We need a tread for the feet of an indoor walking robot, the same left and right, 4,000 a year.

It goes under a flat, painted aluminium plate. Measured from the point below the ankle, the plate's edge is the taut line round three circles of 29 mm radius: one 38 mm behind, and two 110 mm ahead, 7 mm to each side. Three screw heads stand out of the plate's underside, 5.5 mm across and 2.4 mm high. One is 54 mm behind the ankle; two are 66 mm ahead, 22 mm to each side. They must stay within a screwdriver's reach and never touch the floor.

A step brings 500 N, at times all on one edge. Floors are dry. Keep it under 8 mm thick.

This is a flat piece with no feature in its thickness, so it is cut with a die from rubber sheet and glued to the plate. It needs no mould.

The outline follows the plate: 206 mm long, 72 mm wide in front and 58 at the heel. The whole plate is then backed by rubber when the robot stands on an edge, and nothing overhangs to peel off.

The screw heads set the thickness. At 5 mm they stay 2.6 mm above the floor; a 3 mm sheet would leave 0.6 and wear through to them. Thicker rubber would let the foot rock more under load. Three 7 mm holes clear the 5.5 mm heads by 0.75 mm all round, so the screws come out with the sole in place.

The model, in FreeCAD:

```python
"""Sole."""

import math
import FreeCAD as App
import Part
from FreeCAD import Vector


def polar(r, angle, z=0):
    return Vector(r * math.cos(math.radians(angle)), r * math.sin(math.radians(angle)), z)


def both(*spots):
    """Each (x, y, ...) and its mirror image across X."""
    return [(x, s * y, *rest) for x, y, *rest in spots for s in (1, -1)]


def outline(circles):
    """The taut line round some circles (x, y, radius)."""
    mx = sum(x for x, _, _ in circles) / len(circles)
    my = sum(y for _, y, _ in circles) / len(circles)
    rim = sorted(((Vector(x, y, 0), r) for x, y, r in circles), key=lambda c: math.atan2(c[0].y - my, c[0].x - mx))
    pairs = list(zip(rim, rim[1:] + rim[:1]))
    normals = [math.degrees(math.atan2((b - a).y, (b - a).x) - math.acos((ra - rb) / (b - a).Length)) for (a, ra), (b, rb) in pairs]
    edges = []
    for ((a, ra), (b, rb)), n, following in zip(pairs, normals, normals[1:] + normals[:1]):
        sweep = (following - n) % 360
        edges.append(Part.LineSegment(a + polar(ra, n), b + polar(rb, n)).toShape())
        edges.append(Part.Arc(*(b + polar(rb, n + sweep * k / 2) for k in range(3))).toShape())
    return Part.Wire(edges)


SOLE_T = 5
FOOT_OUTLINE = [(-38, 0, 29), *both((110, 7, 29))]
SHOE_SEAM = [(-54, 0), *both((66, 22))]
SOLE_HOLE = 7

sole = Part.Face(outline(FOOT_OUTLINE)).extrude(Vector(0, 0, SOLE_T))
holes = [Part.makeCylinder(SOLE_HOLE / 2, SOLE_T + 2, Vector(x, y, -1)) for x, y in SHOE_SEAM]
sole = sole.cut(holes)

result = sole
Part.show(result)
```
